The shaft of a prosthetic elbow turns in two aluminium cheeks, which would wear if it ran in them directly. Design the bearing for each cheek.

- Cheek: 6 mm thick, bored 14.00 mm, with a 0.3 mm chamfer on the inside edge.
- Journal: a stainless sleeve of 11.93 mm.
- On the inside, the hub's face turns 1.2 mm from the cheek. The bearing must also locate it sideways.
- On the outside, a cover lies against the cheek, so nothing may stand out.
- Motion: 130°, slow, by body power. Radial play shows at the fingertips, so keep it to a few hundredths.
- Load: 2.3 kN at rest, when the wearer leans on the locked arm.
- 300 a year, two per elbow.

A flanged bush does both jobs. Its 1 mm flange fills most of the 1.2 mm gap and leaves the hub 0.2 mm of side play. The flange is 17 mm across, so it rests on the cheek well beyond the bore's chamfer.

The body is 14.04 mm, a press fit, and 6 mm long, so it ends flush with the cheek's outer face. The bore is cut at 12.00 mm. The aluminium takes up part of the 0.04 mm press, so the bore closes by about 0.03 mm, which leaves about 0.04 mm on the sleeve.

Bore chamfers leave 6.4 mm of bearing length: 2300 / (12 × 6.4) = 30 MPa, at rest. Phosphor bronze carries that and runs well on stainless steel. Bore, seat and flange face are turned in one chucking, so they are true to each other.

CAD program (build123d, mm):

```python
"""Bush."""

from build123d import *

PRESS = 0.04
EDGE = 0.3
YOKE_IN = 17
YOKE_OUT = 23
SLEEVE_D = 12
BUSH_D = 14
BUSH_FLANGE = 1
BUSH = [(17, BUSH_FLANGE), (BUSH_D + PRESS, YOKE_OUT - YOKE_IN)], [(SLEEVE_D, BUSH_FLANGE + YOKE_OUT - YOKE_IN)]


def contour(steps, bore=False):
    """(radius, z) along steps of (diameter, length[, chamfer]). Corners are chamfered, except beside a groove and down a bore; a slight step is a taper."""
    points, z, sizes = [], 0, [step[0] for step in steps]
    groove = [0 < k < len(steps) - 1 and sizes[k - 1] > d < sizes[k + 1] for k, d in enumerate(sizes)]
    for k, (d, length, *edge) in enumerate(steps):
        ends = []
        for other, at, way in ((k - 1, z, 1), (k + 1, z + length, -1)):
            outer = not 0 <= other < len(steps)
            c = (edge or [EDGE])[0]
            if not outer and (bore or groove[other] or d <= sizes[other]):
                ends.append((d / 2, at))
            elif not outer and d - sizes[other] < 2.5 * c:
                ends.append((d / 2, at + way * 2 * c))
            else:
                ends += [(d / 2 + (c if bore else -c), at), (d / 2, at + way * c)][::way]
        points, z = points + ends, z + length
    return list(dict.fromkeys(points))


def section(outside, inside):
    """Half the section of a turned piece, about z."""
    outer = contour(outside)
    inner = contour(inside, bore=True) if inside else [(0, 0), (0, outer[-1][1])]
    return Face(Wire.make_polygon([(r, 0, z) for r, z in outer + inner[::-1]]))


with BuildPart() as bush:
    revolve(section(*BUSH), Axis.Z)

result = bush.part
```
